Lower half of a floating quadcopter's hull. Datum: centre of the seam plane, z up; r runs along each of four arms at 45°.
- Outline of the upper half: pods R28 at r 240; concave R180 flanks, 99 from the centre; R10 necks.
- Its tongue, 1.8 x 0.9 high, runs 2.3 inside the outline and presses a silicone cord 1.7 x 2 high.
- Its bosses for 2.2 mm screws: 9 inside the outline, at 0, ±20, ±38° on flanks, 0, ±120° on pods.
- Leg sockets: face z -30.5, M3 at r 131, y ±9.2 and r 117; spigot 14.2 x 10 x 8 at r 128.6. 33 N up, 46 outboard.
- Bait release: face z -55, three M3 on a 58 circle, one of them on +y, centring boss 7.9 x 1 high at (-14, 0), 45 N down; two M8 sockets at (4, 52), (-20, 52).
- Inside, 2.2 mm screws: power board (±15, ±28), z -40; battery tray (±60, ±30), z -20; speed controllers r 103 and 149, z -14.
- Salt water, 1 m deep.
- 3,000 a year.

The shape is large and hollow, with many fixings that must not leak. I mould it in ABS with 2 mm walls, parted at the seam, so that all posts and ribs draw upward.

The cord needs a groove, and a 2 mm wall can't hold one. A belt therefore stands 2.5 mm out from the skin all round and makes a rim 4.6 mm wide. The groove is 2.6 x 2.5 mm. With the tongue in it, 1.6 mm is left for the 2 mm cord, a squeeze of 20 per cent.

Seam screws come from below, through wells inside tubes that rise to the seam. Each head lands on a 3 mm floor, where an O-ring can seal.

Legs and release screw into brass inserts in blind holes 6.5 mm deep, so their screws never open the hull. Closed pockets take the leg spigots and carry side load. The tray's posts have four fins, since they carry the battery. Low cross ribs stiffen the arms.

The part in FreeCAD (millimetres):

```python
"""Lower shell."""

import FreeCAD as App
import Part
from FreeCAD import Vector
import math

ARM = 240
ARMS = {"front left": 225, "rear left": 315, "rear right": 45, "front right": 135}
WAIST, SIDE_R, POD_R, NECK_R = 99, 180, 28, 10
BELT_H, BELT_OUT, BELT_EDGE = 4, 2.5, 1.2
WALL, INNER_RIM = 2, 4.6
DRAFT = 1
LOWER_ROWS = [(0, 53, 0.85, 0.68), (45, 47.5, 0.78, 0.61), (90, 38, 0.7, 0.54), (125, 31, 0.68, 0.53), (160, 25.3, 0.72, 0.58), (195, 20.3, 0.8, 0.67), (220, 18.5, 0.86, 0.73), (ARM, 20.5, 0.9, 0.78)]
FAN_END, RIBS = 170, 6  # the skin's section curves fan out from the middle, and stand square to the arm from FAN_END on
SEAL_IN = 2.3
GROOVE_W = 2.6
GROOVE_H = 2.5
SEAM_SCREW_IN, SEAM_SCREW_ANGLES, POD_SCREW_ANGLES, SEAM_SCREW_FLOOR = 9, (0, 20, 38), (-120, 0, 120), 3  # 66 mm apart at most
PILOT = 1.8
HEAD_BORE = 5.1
POST_D = 4.8
TUBE_D = 7.6
RIB = 1.2
SEAM_SCREW_HOLE = 2.3
INSERT_D = 4
INSERT_HOLE = 6.5
INSERT_BOSS = 8
ARM_RIBS, ARM_RIB_H, ARM_RIB_L = (96, 160, 195), 5, 70  # cross ribs in each arm
LEG_PAD_Z, SOCKET_SPIGOT, SOCKET_SPIGOT_D, POCKET_AT, POCKET_L = -30.5, 8, 9.8, 128.6, 14.6
SOCKET_EAR_AT = 131
SOCKET_EAR_Y = 9.2
SOCKET_TAIL_AT = 117
SOCKET_EAR_R = 4.1
BOARD_Z = -40
BOARD_SCREWS = [(x, y) for x in (-15, 15) for y in (-28, 28)]
ESC_AT = 126
ESC_Z = -14
ESC_HOLES = (-23, 23)
TRAY_Z = -20
POST_FINS = 11
TRAY_SCREWS = [(x, y) for x in (-60, 60) for y in (-30, 30)]
BELLY_Z, BELLY_T, BELLY_D, BELLY_PCD, BELLY_PILOT_X = -55, 2.5, 76, 58, -14
PORTS = {"servo": ((4, 52), -90), "camera": ((-20, 52), 180)}  # sealed sockets in the belly: place, and the way that the lead leaves
PORT_PAD_AT, PORT_PAD_L, PORT_PAD_W, PORT_PAD_R = (-8, 46), 48, 36, 12
M8_D = 8
M8_FLAT = 3.5

ORIGIN, X_AXIS, Y_AXIS, Z_AXIS = Vector(0, 0, 0), Vector(1, 0, 0), Vector(0, 1, 0), Vector(0, 0, 1)


def polar(radius, angle):
    return Vector(radius * math.cos(math.radians(angle)), radius * math.sin(math.radians(angle)), 0)


def on_arms(*points):
    """The same places on each of the four arms."""
    return [App.Rotation(Z_AXIS, angle).multVec(Vector(p[0], p[1], 0)) for angle in ARMS.values() for p in points]


def between(rows, x):
    """The row at x, on cubic splines through the given rows that leave both ends level."""
    k = min(max(sum(r[0] <= x for r in rows) - 1, 0), len(rows) - 2)
    spans = [b[0] - a[0] for a, b in zip(rows, rows[1:])]
    t, row = (x - rows[k][0]) / spans[k], []
    for values in list(zip(*rows))[1:]:
        rates, slopes = [(b - a) / h for a, b, h in zip(values, values[1:], spans)], [0] * len(rows)
        for i in [*range(1, len(spans))] * 12:
            slopes[i] = (spans[i] * (3 * rates[i - 1] - slopes[i - 1]) + spans[i - 1] * (3 * rates[i] - slopes[i + 1])) / (2 * (spans[i - 1] + spans[i]))
        row.append(values[k] + spans[k] * t * (t * (3 - 2 * t) * rates[k] + (1 - t) ** 2 * slopes[k] + t * (t - 1) * slopes[k + 1]))
    return row


def arc(centre, start, end):
    """The shorter arc round a centre."""
    middle = centre + (start + end - centre * 2).normalize() * (start - centre).Length
    return Part.Arc(start, middle, end).toShape()


def along(edges, at):
    """The point at that share of the length of a chain of arcs."""
    left = at * sum(e.Length for e in edges)
    for edge in edges:
        if left <= edge.Length or edge is edges[-1]:
            break
        left -= edge.Length
    return edge.valueAt(edge.FirstParameter + (edge.LastParameter - edge.FirstParameter) * left / edge.Length)


def rounded(points, r, z):
    """The outline that runs round the points, given counter-clockwise, at a distance r."""
    corners, edges = [Vector(x, y, z) for x, y in points], []
    for a, b, c in zip(corners, corners[1:] + corners[:1], corners[2:] + corners[:2]):
        before = (b - a).cross(Z_AXIS).normalize() * r
        after = (c - b).cross(Z_AXIS).normalize() * r
        edges += [Part.LineSegment(a + before, b + before).toShape(), arc(b, b + before, b + after)]
    return Part.Wire(edges)


def post(d, z0, z1, at=(0, 0), draft=0.5):
    """A round boss or hole, d across at z0, that widens toward z1 by its draft."""
    height, foot = abs(z1 - z0), Vector(at[0], at[1], min(z0, z1))
    if draft == 0:
        return Part.makeCylinder(d / 2, height, foot)
    grown = d / 2 + height * math.tan(math.radians(draft))
    low, high = (d / 2, grown) if z1 > z0 else (grown, d / 2)
    return Part.makeCone(low, high, height, foot)


def pad(length, width, corner, z0, z1, at=(0, 0), draft=DRAFT):
    """A rounded block, of that size at z0, that widens toward z1 by its draft."""
    sections = []
    for grown, z in ((0, z0), (abs(z1 - z0) * math.tan(math.radians(draft)), z1)):
        inset = corner if corner else -grown
        x, y = length / 2 - inset, width / 2 - inset
        points = [(at[0] + i * x, at[1] + j * y) for i, j in ((-1, -1), (1, -1), (1, 1), (-1, 1))]
        if corner:
            sections.append(rounded(points, corner + grown, z))
        else:
            sections.append(Part.makePolygon([Vector(px, py, z) for px, py in points + points[:1]]))
    return Part.makeLoft(sections, True, True)


def four(*shapes):
    """Features drawn on an arm along +x, repeated on the four arms."""
    return [s.rotated(ORIGIN, Z_AXIS, angle) for angle in ARMS.values() for s in shapes]


SIDE_CENTRE = polar(WAIST + SIDE_R, 45)
POD_CENTRE = Vector(ARM, 0, 0)


def rim(inset):
    """An eighth of the seam's outline, from the waist to the side of the pod on +x: flank, neck and pod."""
    reach, near, far = (POD_CENTRE - SIDE_CENTRE).Length, SIDE_R - NECK_R, POD_R + NECK_R
    turn = math.degrees(math.acos((reach**2 + near**2 - far**2) / (2 * reach * near)))
    neck = SIDE_CENTRE + App.Rotation(Z_AXIS, -turn).multVec((POD_CENTRE - SIDE_CENTRE).normalize()) * near
    flank_end = SIDE_CENTRE + (neck - SIDE_CENTRE).normalize() * (SIDE_R + inset)
    neck_end = POD_CENTRE + (neck - POD_CENTRE).normalize() * (POD_R - inset)
    flank = arc(SIDE_CENTRE, polar(WAIST - inset, 45), flank_end)
    throat = arc(neck, flank_end, neck_end)
    return [flank, throat, arc(POD_CENTRE, neck_end, Vector(ARM, POD_R - inset, 0))]


def outline(inset):
    """The whole outline at the seam, that far inside the belt."""
    flank, throat, pod = rim(inset)
    other_end = flank.valueAt(flank.LastParameter)
    pod_start = pod.valueAt(pod.FirstParameter)
    side = Part.Arc(other_end, polar(WAIST - inset, 45), Vector(other_end.y, other_end.x, 0)).toShape()
    nose = Part.Arc(pod_start, Vector(ARM + POD_R - inset, 0, 0), Vector(pod_start.x, -pod_start.y, 0)).toShape()
    edges = four(side, throat, nose, throat.mirror(ORIGIN, Y_AXIS))
    return Part.Face(Part.Wire(Part.sortEdges(edges)[0]))


def band(inset, width, z0, z1):
    """A strip that follows the outline."""
    outer, inner = (outline(i).extrude(Vector(0, 0, z1 - z0)) for i in (inset - width / 2, inset + width / 2))
    return outer.cut(inner).translated(Vector(0, 0, z0))


def rib(rows, path, at, side, base, less):
    """The four poles of the curve that runs from the seam, that far along its path, down to the arm's ridge."""
    foot, start = along(path, at), along(path, 0)
    fan = min((foot.x - start.x) / (FAN_END - start.x), 1)
    r = foot.x * fan**2 * (3 - 2 * fan)
    height, flank, shoulder = between(rows, r)
    slope = (between(rows, r + 0.01)[0] - between(rows, abs(r - 0.01))[0]) / 0.02
    ridge, inward, rise = Vector(r, 0, side * (height - less)), Vector(r - foot.x, -foot.y, 0), flank * (height - less)
    knee = foot + Vector(inward).normalize() * (rise * math.tan(math.radians(2 * DRAFT))) + Vector(0, 0, side * rise)
    return [foot + Vector(0, 0, side * base), knee, ridge - inward * shoulder - Vector(0, 0, side * slope * inward.x * shoulder), ridge]


def dome(rows, side, inside=False):
    """The skin of a half shell, or the room inside it: patches that run tangent from rib to rib, mirrored about each arm and closed by round pods."""
    path, base, less = (rim(INNER_RIM), -0.5, WALL) if inside else (rim(BELT_OUT), 0.5, 0)
    whole = sum(e.Length for e in path)
    flank, throat = (e.Length / whole for e in path[:2])
    stations, step, patches = [flank * k / RIBS for k in range(RIBS + 1)] + [flank + throat, 1], 0.0001, []
    for a, b in zip(stations, stations[1:]):
        first, near, far, last = [rib(rows, path, at, side, base, less) for at in (a, a + step, b - step, b)]
        third = (b - a) / 3 / step
        poles = [first, [p + (q - p) * third for p, q in zip(first, near)], [p + (q - p) * third for p, q in zip(last, far)], last]
        patch = Part.BSplineSurface()
        patch.buildFromPolesMultsKnots(poles, (4, 4), (4, 4), (0, 1), (0, 1), False, False, 3, 3)
        patches.append(patch.toShape())
    profile = Part.BezierCurve()
    profile.setPoles(last)
    pod = profile.toShape().revolve(POD_CENTRE, Vector(0, 0, -1), 180)
    faces = four(*patches, *(p.mirror(ORIGIN, Y_AXIS) for p in patches), pod)
    seam = [e for f in faces for e in f.Edges if all(abs(v.Z - side * base) < 0.001 for v in e.Vertexes)]
    floor = Part.Face(Part.Wire(Part.sortEdges(seam)[0]))
    skin = Part.makeCompound([*faces, floor])
    skin.sewShape()
    return Part.makeSolid(skin.Shells[0])


def belt(side):
    edge = outline(BELT_H * math.tan(math.radians(DRAFT))).OuterWire.translated(Vector(0, 0, side * BELT_H))
    strip = Part.makeLoft([outline(0).OuterWire, edge], True, True)
    return strip.makeFillet(BELT_EDGE, [e for e in strip.Edges if abs(e.CenterOfMass.z - side * BELT_H) < 0.001])


def seam_screws():
    """On one arm: each screw's place, and the way from it to the nearest wall."""
    spots = [(SIDE_CENTRE + polar(SIDE_R + SEAM_SCREW_IN, 225 + a), 45 + a) for a in SEAM_SCREW_ANGLES]
    return [*spots, *((Vector(p.x, -p.y, 0), -way) for p, way in spots[1:]), *((POD_CENTRE + polar(POD_R - SEAM_SCREW_IN, a), a) for a in POD_SCREW_ANGLES)]


def pilot(z0, z1, at):
    """The tapered hole for a tapping screw, from its mouth at z0."""
    return post(PILOT + 0.1, z0, z1, at, -0.52)


def tied_boss(d, at, way, z1):
    """A screw boss that stands on the seam, with its rib to the wall."""
    tie = pad(SEAM_SCREW_IN - 3, RIB, 0, math.copysign(0.6, z1), z1, ((SEAM_SCREW_IN - 3) / 2, 0), 0.5)
    return post(d, 0, z1).fuse(tie).rotated(ORIGIN, Z_AXIS, way).translated(at)


def cross_ribs(rows, side):
    """Low ribs across the hollow of each arm; the leads run clear of them."""
    edges = [(r, between(rows, r)[0] - WALL - ARM_RIB_H) for r in ARM_RIBS]
    return four(*(pad(RIB - 0.1, ARM_RIB_L, 0, side * z, side * (z + 2 * ARM_RIB_H), (r, 0), 0.6) for r, z in edges))


BELLY_SCREWS = [polar(BELLY_PCD / 2, a) for a in (90, 210, 330)]
SOCKET_SCREWS = [(SOCKET_EAR_AT, -SOCKET_EAR_Y), (SOCKET_EAR_AT, SOCKET_EAR_Y), (SOCKET_TAIL_AT, 0)]
ESC_SCREWS = [(ESC_AT + x, 0) for x in ESC_HOLES]


def pocket_shape(grow, z0, z1):
    return pad(POCKET_L + 2 * grow, SOCKET_SPIGOT_D + 2 * grow, SOCKET_SPIGOT_D / 2 + grow - 1, z0, z1, (POCKET_AT, 0))


def flange_outline(grow, z):
    """The three-cornered outline round a leg socket's screws."""
    return rounded(SOCKET_SCREWS, SOCKET_EAR_R + grow, z)


def flange_shape(grow, z0, z1, draft=DRAFT):
    return Part.makeLoft([flange_outline(grow, z0), flange_outline(grow + abs(z1 - z0) * math.tan(math.radians(draft)), z1)], True, True)


def port_place(name):
    """The outer face of the belly at a socket: z points out of the hull, and x along the plug's lead."""
    at, way = PORTS[name]
    return App.Placement(Vector(at[0], at[1], BELLY_Z), App.Rotation(Z_AXIS, way) * App.Rotation(X_AXIS, 180))


def m8_shank(grow, z0, z1):
    """A socket's threaded shank, with the flat that keeps it from turning."""
    return post(M8_D + 2 * grow, z0, z1, draft=0).cut(pad(2, M8_D, 0, z0, z1, (M8_FLAT + grow + 1, 0), 0))


def screw_post(at, z):
    """A post for a tapping screw; those that carry the battery have four fins."""
    boss = post(POST_D, z, -60, at)
    if z == TRAY_Z:
        boss = boss.fuse([pad(*size, 0, z - 1, -60, at, 0.6) for size in ((POST_FINS, RIB - 0.1), (RIB - 0.1, POST_FINS))])
    return boss.cut(pilot(z + 0.2, z - 19, at))


def lower_outside():
    shell = dome(LOWER_ROWS, -1).fuse(belt(-1))
    # Belly pad for the release, with a recess that centres it and a lobe for its sockets
    shell = shell.fuse(post(BELLY_D, BELLY_Z, -35, draft=10))
    shell = shell.fuse(pad(PORT_PAD_L, PORT_PAD_W, PORT_PAD_R, BELLY_Z, -35, PORT_PAD_AT, 10)).removeSplitter()
    shell = shell.cut([post(INSERT_D, BELLY_Z + INSERT_HOLE, BELLY_Z - 1, p, 0) for p in BELLY_SCREWS])
    shell = shell.cut(post(8.1, BELLY_Z + 1.2, BELLY_Z - 1, (BELLY_PILOT_X, 0)))
    # Pads and pockets for the leg sockets
    shell = shell.fuse(four(flange_shape(0.4, LEG_PAD_Z, -22, 5))).removeSplitter()
    shell = shell.cut(four(flange_shape(1.3, LEG_PAD_Z, -40, 3)))
    shell = shell.cut(four(pocket_shape(0.15, LEG_PAD_Z + SOCKET_SPIGOT + 0.2, LEG_PAD_Z - 4), *(post(INSERT_D, LEG_PAD_Z + INSERT_HOLE, LEG_PAD_Z - 1, p, 0) for p in SOCKET_SCREWS)))
    # Wells for the heads of the seam screws
    return shell.cut(four(*(post(HEAD_BORE, -SEAM_SCREW_FLOOR, -45, at) for at, _ in seam_screws())))


def lower_room():
    room = dome(LOWER_ROWS, -1, inside=True)
    room = room.fuse(post(BELLY_D - 2 * WALL + 0.6, BELLY_Z + BELLY_T, -33, draft=10))
    room = room.fuse(pad(PORT_PAD_L - 2 * WALL + 0.6, PORT_PAD_W - 2 * WALL + 0.6, PORT_PAD_R - WALL + 0.3, BELLY_Z + BELLY_T, -33, PORT_PAD_AT, 10)).removeSplitter()
    room = room.cut([post(INSERT_BOSS, BELLY_Z + INSERT_HOLE + 1.5, BELLY_Z, p) for p in BELLY_SCREWS])
    room = room.fuse([m8_shank(0.1, 1, -BELLY_T - 1).transformed(port_place(name).toMatrix()) for name in PORTS])
    room = room.cut(four(flange_shape(3.3, LEG_PAD_Z + WALL, -40)))
    room = room.cut(four(pocket_shape(1.9, LEG_PAD_Z + SOCKET_SPIGOT + 2.2, -40), *(post(INSERT_BOSS - 0.6, LEG_PAD_Z + INSERT_HOLE + 1.5, -40, p) for p in SOCKET_SCREWS)))
    # Ribs, and posts for power board, tray and speed controllers
    room = room.cut(cross_ribs(LOWER_ROWS, -1))
    posts = [(p, BOARD_Z) for p in BOARD_SCREWS] + [(p, TRAY_Z) for p in TRAY_SCREWS] + [(p, ESC_Z) for p in on_arms(*ESC_SCREWS)]
    room = room.cut([screw_post(p, z) for p, z in posts])
    # Tubes for the seam screws, whose O-rings seal on the floors of the wells, and the gasket's groove
    room = room.cut(four(*(tied_boss(TUBE_D, at, way, -45) for at, way in seam_screws())))
    room = room.fuse(four(*(post(SEAM_SCREW_HOLE, -SEAM_SCREW_FLOOR - 0.1, 0.2, at, 4) for at, _ in seam_screws())))
    return room.fuse(band(SEAL_IN, GROOVE_W, -GROOVE_H, 0.5))


result = lower_outside().cut(lower_room()).removeSplitter()
Part.show(result)
```
